A small servo motor drives a toothed belt inside a robot's forearm, and we need the piece that holds it to the wall and lets the belt be tensioned. From the shaft's axis, with x along the forearm, 10 to 13° off the belt: the wall has a 66 × 64 mm window that the motor passes through, with a notch 24 mm wide reaching x = −45, and M4 threads at (±40, ±20). On one of each robot's two such walls the notch runs on into a cable hatch, which starts at x = −51. The motor's face is flush with the wall. It has a 50 mm pilot, 3 mm high, and four holes on a 70 mm circle, with M4 × 10 screws coming through its 6 mm ears from behind. The belt pulley starts 12 mm above the wall. The belt pulls up to 200 N at peak torque; the motor weighs 1.7 kg. 100 pieces a year.

The motor hangs from a flat plate that bridges the window. It is 102 × 70 mm, which covers the notch, ends at the hatch and still laps the window's long edges by 3 mm. Laser-cut 5052 sheet of 5 mm is enough: the motor screws reach 4 mm into its tapped holes, and an M4 head on a 0.8 mm washer ends at 9.8 mm, 2.2 mm under the pulley.

Tension comes from four slots, 7 × 5 mm, along x. The 4 mm screws can shift 1.5 mm either way in them, and the motor moves with the plate. Four M4 at 2.5 kN and 0.15 friction hold 1.5 kN, well above the belt's pull. The plate is fitted with M4 × 12 screws, which reach 6.2 mm into the wall, and a 9 mm washer under each head: a bare 7 mm head bears on only 9 mm² round the slot, and its 280 MPa would crush the 5052, which yields at about 190. The washer bears on 34 mm², at 74 MPa.

A 50.2 mm hole centres the motor on its pilot. The M4 threads for the motor are tapped in a jig.

CAD program (CadQuery, mm):

```python
"""Motor plate."""

import cadquery as cq

MOTOR_PLATE_T = 5
MOTOR_S = {"pilot": 50, "circle": 70, "m": 4}
CLEARANCE = {3: 3.4, 4: 4.5, 5: 5.5, 6: 6.6, 8: 9, 10: 11, 12: 13.5, 16: 18}

result = (
    cq.Workplane("XY")
    .rect(102, 70)
    .extrude(MOTOR_PLATE_T)
    .edges("|Z")
    .fillet(8)
    .faces(">Z")
    .workplane(origin=(0, 0, MOTOR_PLATE_T))
    .hole(MOTOR_S["pilot"] + 0.2)
    .rarray(80, 40, 2, 2)
    .slot2D(7, CLEARANCE[4] + 0.5)  # for M4 x 12 screws, each with a 9 x 0.8 washer
    .cutThruAll()
    .polarArray(MOTOR_S["circle"] / 2, 45, 360, 4)
    .hole(MOTOR_S["m"])
)
```
